- The wiping surface of a robot vacuum's mop roller. It takes up clean water, scrubs, and gives the dirty water off at a blade.
- Carrier: an ABS tube 36 mm across and 270 mm long, turning at 220 rpm. Its axis is 22 mm above the floor while mopping.
- Blade: a fixed steel edge along the roller, 20.8 mm from the axis. It must press into the surface.
- A carpet guard swings round the roller at 23.4 mm inside radius.
- A fixed toe under the guard, 10 to 16 mm in from the tube's outer end, stands 22.3 mm from the axis. A drip tray runs along the roller's front, 22.9 mm from the axis.
- At the tube's outer end a fixed lip of 21.6 mm inside radius reaches 1.6 mm inward over the tube. At the other end the surface may start flush.
- Pressed on the floor with up to 8 N.
- 200,000 a year; fitted by hand.

The radius follows from the neighbours. It must exceed the blade's 20.8 mm, reach the floor at 22 mm and stay inside the toe's 22.3 mm. At 22 mm the blade stands 1.2 mm into the surface; the toe clears it by only 0.3 mm, the tray by 0.9 mm and the guard by 1.4 mm. On a 36 mm tube a radius of 22 mm is a layer 4 mm thick; felt more than 4.3 mm thick would rub on the toe.

Felt soaks up water and gives under the blade, so the blade itself can be rigid.

The length is 268 mm rather than the tube's full 270. The lip's inside radius is smaller than the pile's, so a full-length pile would rub on it; this one ends 0.4 mm short of the lip.

A flat strip is cut on a steel-rule die and wrapped once round the tube. The slanted butt seam leaves a gap of 1 degree, 0.3 mm at the tube, so that the edges don't overlap into a ridge that would knock on the blade.

Both ends of the strip are cut on the same slant, 40 mm round the tube over the 268 mm length. With a seam parallel to the blade, once a turn a free edge of felt, 1.2 mm proud of the blade's edge, would run onto the blade along its whole 264 mm at once, and could knock or peel; on the slant the blade crosses only about 2 mm of the seam at a time.

The model, in CadQuery:

```python
"""Roller pile."""

from math import cos, radians, sin
import cadquery as cq

ROLLER_D = 44
TUBE_D = 36
PILE_LENGTH = 268
SEAM_TWIST = 127  # degrees over the pile's length: 40 mm round the tube


def polar(r, angle):
    return (r * cos(radians(angle)), r * sin(radians(angle)))


pile = cq.Workplane("XY").circle(ROLLER_D / 2).circle(TUBE_D / 2).extrude(PILE_LENGTH)

# the seam's gap slants, so that the blade never meets a whole edge; its cutter stands out 1 at either end
length = PILE_LENGTH + 2
r0, r1 = TUBE_D / 2 - 1, ROLLER_D / 2 + 1
seam = (
    cq.Workplane("XY", origin=(0, 0, -1))
    .moveTo(*polar(r0, 89.5))
    .lineTo(*polar(r1, 89.5))
    .threePointArc(polar(r1, 90), polar(r1, 90.5))
    .lineTo(*polar(r0, 90.5))
    .threePointArc(polar(r0, 90), polar(r0, 89.5))
    .close()
    .twistExtrude(length, SEAM_TWIST * length / PILE_LENGTH)
)

result = pile.cut(seam)
```
